- Pulls a compression spring together by a wire rope, inside a tube.
- Datum: the spring's end face, with the rope leaving through the spring.
- Spring: 15.5 mm outside, 12.7 mm inside.
- Tube: aluminium, 16 mm bore.
- Rope: 1 mm stainless, ending in a swaged ferrule 3.5 mm across and 4 mm long. It leans about 4° off the axis at 29 N and 6.5° at 70 N.
- Force: 29 to 70 N.
- Stroke: about 27 mm in every step and 53 mm at full bend, without greasing.
- It must be quiet and must not tilt in the tube.
- 1,500 a year, for a prosthetic knee.

It slides in an aluminium tube at every step, so I turn it from acetal, which runs dry and quietly.

A collar 15.7 mm across and 4 mm long guides it with 0.15 mm of play a side and gives the spring its full seat. The leaning rope pulls sideways with only 70 x sin 6.5° = 8 N, which the collar carries easily. A nose 12.4 mm across stands 6.5 mm into the spring and centres it. Its tip is chamfered, so that it finds the coil.

The ferrule sits in a 4 mm pocket, as deep as the ferrule is long, so nothing sticks out behind. Its shoulder has about 7.9 mm² round the 1.5 mm rope hole: 70 N press with 9 MPa, well under what acetal bears. The 6.5 mm nose lies ahead of that shoulder and backs it up.

The model, in CadQuery:

```python
"""Spring piston."""

import cadquery as cq

PISTON_D = 15.7
PISTON_L = 4
PISTON_NOSE_D = 12.4
PISTON_NOSE = 6.5
CORD_HOLE = 1.5
FERRULE_L = 4
FERRULE_SEAT = 4


hole, nose, body, pocket = CORD_HOLE / 2, PISTON_NOSE_D / 2, PISTON_D / 2, FERRULE_SEAT / 2
piston = (
    cq.Workplane("XZ")
    .polyline([
        (hole, PISTON_NOSE),
        (nose - 0.8, PISTON_NOSE),
        (nose, PISTON_NOSE - 0.8),
        (nose, 0),
        (body, 0),
        (body, 0.5 - PISTON_L),
        (body - 0.5, -PISTON_L),
        (pocket, -PISTON_L),
        (pocket, FERRULE_L - PISTON_L),
        (hole, FERRULE_L - PISTON_L),
    ])
    .close()
    .revolve(360, (0, 0, 0), (0, 1, 0))
)

result = piston
```
